- A robot's small gripper also works in reverse: the closed fingers go into a bag's mouth or a door gap, and open to spread it. This part is the contact surface on the outside of each finger.
- It sits on the finger's flat metal back, 29 mm wide and 38 mm long up to the fingertip. The back's edge at the fingertip is rounded by 2 mm.
- Outward force: up to about 100 N per finger.
- The fingers must still enter a 40 mm gap when shut. Their metal backs are then 18 mm apart.
- Cloth, painted steel and plastic, often wet.
- 80 a year.

Bare metal would slide out of a gap as the fingers open, so the contact surface is a block of natural rubber.

It is 7 mm thick. Over both fingers that makes 18 + 2 × 7 = 32 mm, which enters the 40 mm gap with 8 mm to spare. It is 30 mm long and 20 wide, and ends 2 mm short of the fingertip. The radii at its ends leave 28 mm of flat, so at 100 N the pressure is about 100 / (28 × 20) = 0.18 MPa, which is low for rubber.

The two outer edges that run across the finger have a 1 mm radius, so that the front one doesn't catch on cloth going in. A water jet cuts the 30 × 7 mm outline from 20 mm sheet, which needs no tool. A laser would char rubber this thick, and the bond needs a clean face. The pad is bonded to the finger with a flexible adhesive. Its two lower edges are square, and the front one lies where the finger's 2 mm rounding begins, so the pad's whole underside rests on flat metal. With a 1 mm radius there too, and 1 mm more length, the front edge would stand over the rounding and leave a groove about 1.3 mm high, where cloth could catch and peel the pad off. A radius on the lower rear edge would leave another, 1 mm high, which could catch cloth as the finger is drawn out.

The part in FreeCAD (millimetres):

```python
"""Spreader pad, placed as on the closed hand: X runs forward to the fingertip at X = 160, Y outward from the middle between the fingers, with the finger's back at Y = 9, and Z across the finger."""

import FreeCAD as App
import Part
from FreeCAD import Vector

tip, jaw, pad_w = (122, 160), (4, 9), 20

rear, front, back = tip[0] + 6, tip[1] - 2, jaw[1]  # the finger's rounding begins at the front

# square on the finger's back, so that no groove catches cloth
pad = Part.makeBox(front - rear, 7, pad_w, Vector(rear, back, -pad_w / 2))
outer_edges = [e for e in pad.Edges
               if abs(e.CenterOfMass.y - (back + 7)) < 1e-4 and abs(e.CenterOfMass.z) < 1e-4]
result = pad.makeFillet(1, outer_edges)

Part.show(result)
```
